A gripper lifts cartons of up to 12 kg by friction alone, and this pad is the surface that touches the card. It is glued to the lower part of a flat aluminium jaw. That part is 172 mm wide and 208 mm high with corners of 4 mm radius, and the carton covers the lower 204 mm of it; above it, a neck 156 mm wide and 48 mm high takes the jaw's screws. Two pads squeeze the carton with 570 N, while swinging and gravity together pull on it with up to 227 N. The pad may take up to 5 mm between jaw and carton. Cardboard dust is constant, and pads are replaced when worn. Each gripper has two, so 1,200 a year go into new machines.

Friction is the whole task. With two faces pressed at 570 N, the coefficient must be at least 227 / (2 × 570) = 0.2. Rubber on dry card should give more than that, though dust makes a test necessary.

I choose NBR sheet, 3 mm thick. It can follow small unevenness in the card and stays within the 5 mm allowed.

The pad covers the whole contact area, 172 × 204 mm. That spreads 570 N to about 0.016 MPa, so the carton should not be dented. It has no holes, and its corners of 4 mm radius leave no sharp tips to lift and peel.

A steel-rule die cuts such a flat outline in one stroke and costs little, which also suits spare pads.

The part in CadQuery (millimetres):

```python
"""Jaw pad."""

import cadquery as cq

CARTON = (345, 210, 204)
CARTON_TOP = -70
JAW_WIDTH = 172
PAD = 3

result = (
    cq.Workplane("XY")
    .center(0, CARTON_TOP - CARTON[2] / 2)
    .rect(JAW_WIDTH, CARTON[2])
    .extrude(PAD)
    .edges("|Z")
    .fillet(4)
)
```
